- Backbone of a wheel dolly's fixed frame. A second frame slides in it to close two rollers on a car tyre.
- Datum: the mouth, where the sliding tube enters.
- Sliding tube: 41.3 mm square, greased, with at least 1 mm of play after coating. Fully open, it reaches 175 mm in.
- Welded underneath: a pump plate from 24 to 37 mm, and a 41.3 mm wide arm centred at 300 mm.
- A 12 mm lock pin crosses level through the middle of both sides at 207 mm.
- Rear end between 390 and 400 mm: nearly shut, an upright pin behind it must catch on it.
- Load: the tyre pushes the arm with 4 kN, 183.5 mm to the side of the tube's axis.
- Wet, salty workshop floors. Stock comes in inch sizes. 3,000 a year.

The push makes 4,000 × 183.5 = 734 Nm of sideways bending, which the tube carries between the sliding tube's end and the arm. A square section resists it, keeps the frames from turning in each other, and gives the arm and plate a flat to weld to.

I take stock S355 tube, 50.8 mm square with a 3.96 mm wall. Its inside is 42.9 mm, which leaves 1.6 mm for play and coat. The tube must be ordered flash-controlled, with the weld seam's ridge inside held to 0.25 mm: an ordinary seam's ridge can take up all the play and jam the sliding tube. Bending gives 734,000 / 10,110 = 73 MPa.

The lock pin's hole is 12.5 mm and goes through both side walls, just where they are stretched and pressed most. It raises the section's stress to about 92 MPa, with a peak at its edge that S355 still bears.

The tube is sawn to 392 mm, and the hole is drilled through both walls in one pass in a jig, so that the pin runs straight. After welding, the frame is powder coated.

CAD program (FreeCAD, mm):

```python
"""Outer tube."""

import FreeCAD as App
import Part
from FreeCAD import Vector

OUTER, OUTER_WALL, OUTER_R, OUTER_Y, OUTER_L = 50.8, 3.96, 6, 55, 392
LOCK_HOLE = 12.5
CROSS_Y = 262


def square_bar(size, corner, length):
    bar = Part.makeBox(size, length, size, Vector(-size / 2, 0, -size / 2))
    long_edges = [e for e in bar.Edges if abs(e.tangentAt(e.FirstParameter).y) > 0.99]
    return bar.makeFillet(corner, long_edges)


def square_tube(size, wall, corner, length):
    bore = square_bar(size - 2 * wall, corner - wall, length)
    return square_bar(size, corner, length).cut(bore)


outer_hole = Part.makeCylinder(
    LOCK_HOLE / 2, 2 * OUTER, Vector(-OUTER, CROSS_Y - OUTER_Y, 0), Vector(1, 0, 0)
)

tube = square_tube(OUTER, OUTER_WALL, OUTER_R, OUTER_L).cut(outer_hole)

result = tube
Part.show(result)
```
